An upper floor needs its middle girder; ten a year, one per installation. Measure from its left end. Two columns, 150 mm square, stand under it at 2,010 and 4,360 mm, and the floor ends at 4,760 mm. No column may stand further left, to keep the way to a wide service door free. Joists 160 mm deep meet it from both sides, tops flush, and floor plate lies on all of them.

A pallet conveyor stands on the left overhang. Loaded, it puts 7 kN on the girder, 1,400 mm left of the first column, and it has to stay level within a few millimetres. A loaded stacker, 17 kN, can stand anywhere from 300 mm left of that column to the right end. There is 305 mm between column tops and floor surface, which includes 5 mm of plate. Dry hall.

The overhang governs. Conveyor and stacker together give 7 x 1.4 + 17 x 0.3 = 14.9 kN m over the first column. Floor plate, joists and the girder itself weigh about 1.4 kN per metre of overhang, which adds 1.4 x 2.01² / 2 = 2.8 and makes 17.7 kN m.

I use the whole depth there is: rectangular tube, 300 x 150 x 4 mm, in S235. Its section modulus is about 280 cm³, so the stress is 63 MPa. A 160 x 80 x 3 tube, as deep as the joists, would reach about 300 MPa and yield.

Stiffness gains even more. Under the conveyor's 7 kN the girder sinks by about 2 mm at that point, counting the bend between the columns.

The 150 mm width matches the columns, so the side walls stand over the column walls. Joists load it unevenly from left and right, and a closed tube resists that twist. It is one length of 4,760 mm, sawn square, with no holes, since everything is welded to it.

CAD program (build123d, mm):

```python
"""Middle girder. It runs along z from its left end, and x is up.

MEZZ_X holds edges of the floor; the second is the girder's left end, and the last its right end.
"""

import math
from build123d import *

STANDING = (Align.CENTER, Align.CENTER, Align.MIN)
GIRDER = (300, 150, 4)
MEZZ_X = (-2750, -860, 900, 3900)


def bar(w, h, wall=0):
    """A flat bar, or a hollow section to EN 10219."""
    with BuildSketch() as section:
        if wall:
            RectangleRounded(w, h, 2 * wall)
            RectangleRounded(w - 2 * wall, h - 2 * wall, wall, mode=Mode.SUBTRACT)
        else:
            Rectangle(w, h)
    return section.sketch


def drill(d, depth, way, spots):
    """Holes in the piece being built, from each spot along way."""
    with Locations(*[Plane(spot, z_dir=way).location for spot in spots]):
        Cylinder(d / 2, depth, align=STANDING, mode=Mode.SUBTRACT)


def sawn(section, length, *holes, mitres=(0, 0)):
    """A length of stock along z. Each of holes is (diameter, depth, way, spots)."""
    over = section.bounding_box().size.X if any(mitres) else 0
    with BuildPart() as piece:
        extrude(Pos(0, 0, -over) * section, length + 2 * over)
        if over:
            for z, mitre, keep in zip((0, length), mitres, (Keep.TOP, Keep.BOTTOM)):
                split(bisect_by=Plane((0, 0, z), z_dir=(-math.tan(math.radians(mitre)), 0, 1)), keep=keep)
        for hole in holes:
            drill(*hole)
    return piece.part


result = sawn(bar(*GIRDER), MEZZ_X[3] - MEZZ_X[1])
```
